A press slide in a carton gripper bends where its drive tongue joins it. Design a stiffener, to be joined to the steel slide along its middle.

Datum: the slide's front face at its lower edge; x forward, y up. The slide is 12.7 mm thick, 120 wide and 495 high. The tongue, 19 mm thick, runs back from it with its underside at y = 0. A cylinder pushes down on the tongue with 2,500 N at x = −199, and its lock nut takes the underside from x = −182 backward. A 25.4 mm square bar lies across the slide's front, centred at y = 247, and pulls two links.

Room: 55 mm below the tongue, 70 mm ahead of the slide, and 25 mm of width between screw heads on the slide's face. The load comes with every carton. 400 a year.

The cylinder pushes 186 mm behind the slide, so the joint sees 2,500 × 0.186 = 465 N m. One flat plate on edge can carry that round the corner: under the tongue, past the slide's lower end and up its front.

I cut it from 9.53 mm S355, which passes between the screw heads. Under the slide it is 50 mm deep, 5 mm inside the room. Even without the tongue's help it would bear 465,000 / 3,970 mm³ = 117 MPa there. Toward the cylinder it tapers to 10 mm and stops at x = −173, 9 mm short of the nut.

In front it is 50 mm deep too, and a notch 26 mm high lets it straddle the bar, so slide, bar and tongue are all welded to one plate. Above the bar it tapers off at y = 420, which avoids a hard end on the slide.

A laser cuts the whole outline, notch included.

CAD program (CadQuery, mm):

```python
"""Presser rib. It runs down the slide's front, over the links' bar, and back under the tongue.

X forward, Y up, as in the brief, but from another origin: the brief's datum lies at x = -285.95, y = -666.7.
"""

import cadquery as cq

PLATE = 9.53
THICK = 12.7

SPINE_X = -345
SHELF_Y = -512
PRESS_X = -485
COUPLER = (50, 62, 142)
CARRIAGE = (48, 40, 104)
SLIDE_RIB = 50
LINK_FOOT_Y = -420
PRESS_ARM = (25.4, 2)


def both(wide):
    return -wide / 2, wide / 2


TONGUE_T = 19.05
SLIDE_X = SPINE_X + THICK / 2 + CARRIAGE[1]
TONGUE_Y = SHELF_Y + THICK / 2 - COUPLER[2] - TONGUE_T

face, under, (low, high) = SLIDE_X + THICK, TONGUE_Y - SLIDE_RIB, (LINK_FOOT_Y + y for y in both(PRESS_ARM[0] + 0.6))

result = (
    cq.Workplane("XY")
    .polyline([
        (PRESS_X + 26, TONGUE_Y),
        (PRESS_X + 26, TONGUE_Y - 10),
        (SLIDE_X - 30, under),
        (face + SLIDE_RIB - 20, under),
        (face + SLIDE_RIB, under + 20),
        (face + SLIDE_RIB, high + 40),
        (face + 10, high + 160),
        (face, high + 160),
        (face, high),
        (face + PRESS_ARM[0], high),
        (face + PRESS_ARM[0], low),
        (face, low),
        (face, TONGUE_Y),
    ])
    .close()
    .extrude(PLATE)
)
```
